A self-spinning jet cross hangs on this hollow rotor shaft, which takes in 45 l/min of water at 275 bar from the side and runs at up to 2,500 rpm. Heights are in mm above the copper washer in the cross's hub, which has an M16 x 1.5 thread up to 16.5: two 18 mm gap seals that don't rub lie at 23.5 to 33.5 and 41.5 to 51.5 with the water between them, two 18 mm lip seals at 80.5 to 92.5, and two 20 x 32 x 7 mm bearings at 96.5 and 137.5. A cover closes the housing at 153.5; with it off, a fitter must be able to hold the shaft while unscrewing the cross, and 30 are needed a year.

Water goes in through a 5.8 mm cross hole, open at both sides, and down an 8 mm bore: 53 mm² leads into 50 mm², about 15 m/s. The bore stops at the inlets, so the upper shaft is solid.

The cross hole lies in a 17.2 mm waist, where its edges can't cut the lips as the shaft slides in. A lead-in of about 15 degrees opens them first. The seal track is 18 mm, so the lower bearing passes over it without touching. A 23.5 mm collar sets the bearings apart.

At the thread's 13.8 mm relief the wall is 2.9 mm, and 275 bar gives a hoop stress of about 55 MPa. A 17 mm hexagon at the top takes a socket.

I turn it in 316 for sea water. Stainless is soft under a rubbing lip, so the track is ground 0.04 mm small and hard-chromed to size.

The part in CadQuery (millimetres):

```python
"""Spindle. Its nose rests on the copper washer at z = 45.5, where the brief's heights start."""

import math
import cadquery as cq

EDGE = 0.5  # lead-in chamfer
PRESS = 0.01

BEARINGS = {"6804": (20, 32, 7)}
WATER_BORE = 8
TRACK_D = 18
SEAL_W = 10
SEAL_Z = (69, 87)
SPINDLE_BEARING_Z = (142, 183)
CAP_ROOF = 199
GALLERY_Z = (SEAL_Z[0] + SEAL_W, SEAL_Z[1])
GALLERY_MIDDLE = sum(GALLERY_Z) / 2
JET_SEAT_Z = 44.5
JET_WASHER_T = 1
JET_THREAD = 16
JET_CORE = 13.8
JET_THREAD_Z = 50
JET_RELIEF = (61, 64)
SPINDLE_NOSE = JET_SEAT_Z + JET_WASHER_T
SPINDLE_HEX, SPINDLE_HEX_Z, SPINDLE_TOP = 17, 191, CAP_ROOF - 1  # with the cap off, a socket holds the spindle here
COLLAR_D, COLLAR_Z = 23.5, (SPINDLE_BEARING_Z[0] + BEARINGS["6804"][2], SPINDLE_BEARING_Z[1])  # between the bearings
LEAD_IN, WAIST_D, CHROME = (16.4, 3), 17.2, 0.02
TRACK_R = TRACK_D / 2 - CHROME  # as ground: the hard chrome brings it to size
SEAT_R = (BEARINGS["6804"][0] + PRESS) / 2
NOSE_EDGE, THREAD_EDGE, COLLAR_EDGE = 0.3, 0.2, 0.3

# Half outline (radius, z)
SPINDLE = [
    (0, SPINDLE_NOSE),
    # nose and jet thread
    (JET_CORE / 2 - NOSE_EDGE, SPINDLE_NOSE),
    (JET_CORE / 2, SPINDLE_NOSE + NOSE_EDGE),
    (JET_CORE / 2, JET_THREAD_Z),
    (JET_THREAD / 2 - THREAD_EDGE, JET_THREAD_Z),
    (JET_THREAD / 2, JET_THREAD_Z + THREAD_EDGE),
    (JET_THREAD / 2, JET_RELIEF[0]),
    (JET_CORE / 2, JET_RELIEF[0]),
    (JET_CORE / 2, JET_RELIEF[1]),
    # seal tracks, with the waist between them
    (LEAD_IN[0] / 2, JET_RELIEF[1]),
    (TRACK_R, JET_RELIEF[1] + LEAD_IN[1]),
    (TRACK_R, GALLERY_Z[0]),
    (WAIST_D / 2, GALLERY_Z[0] + 1),
    (WAIST_D / 2, GALLERY_Z[1] - 1),
    (TRACK_R, GALLERY_Z[1]),
    (TRACK_R, SPINDLE_BEARING_Z[0] - 1),
    # bearing seats and collar
    (SEAT_R - EDGE, SPINDLE_BEARING_Z[0] - 1),
    (SEAT_R, SPINDLE_BEARING_Z[0] - 1 + EDGE),
    (SEAT_R, COLLAR_Z[0]),
    (COLLAR_D / 2 - COLLAR_EDGE, COLLAR_Z[0]),
    (COLLAR_D / 2, COLLAR_Z[0] + COLLAR_EDGE),
    (COLLAR_D / 2, COLLAR_Z[1] - COLLAR_EDGE),
    (COLLAR_D / 2 - COLLAR_EDGE, COLLAR_Z[1]),
    (SEAT_R, COLLAR_Z[1]),
    (SEAT_R, SPINDLE_TOP - EDGE),
    (SEAT_R - EDGE, SPINDLE_TOP),
    (0, SPINDLE_TOP),
]

spindle = cq.Workplane("XZ").polyline(SPINDLE).close().revolve(360, (0, 0), (0, 1))

water_way = (
    cq.Workplane("XY", origin=(0, 0, SPINDLE_NOSE))
    .circle(WATER_BORE / 2)
    .extrude(GALLERY_Z[1] - SPINDLE_NOSE)
)
water_inlets = (
    cq.Workplane("YZ", origin=(0, 0, GALLERY_MIDDLE))
    .circle(5.8 / 2)
    .extrude(TRACK_D / 2, both=True)
)
around_hex = (
    cq.Workplane("XY", origin=(0, 0, SPINDLE_HEX_Z))
    .circle(SPINDLE_HEX)
    .polygon(6, SPINDLE_HEX / math.cos(math.radians(30)))
    .extrude(SPINDLE_TOP - SPINDLE_HEX_Z)
)

result = spindle.cut(water_way).cut(water_inlets).cut(around_hex)
```
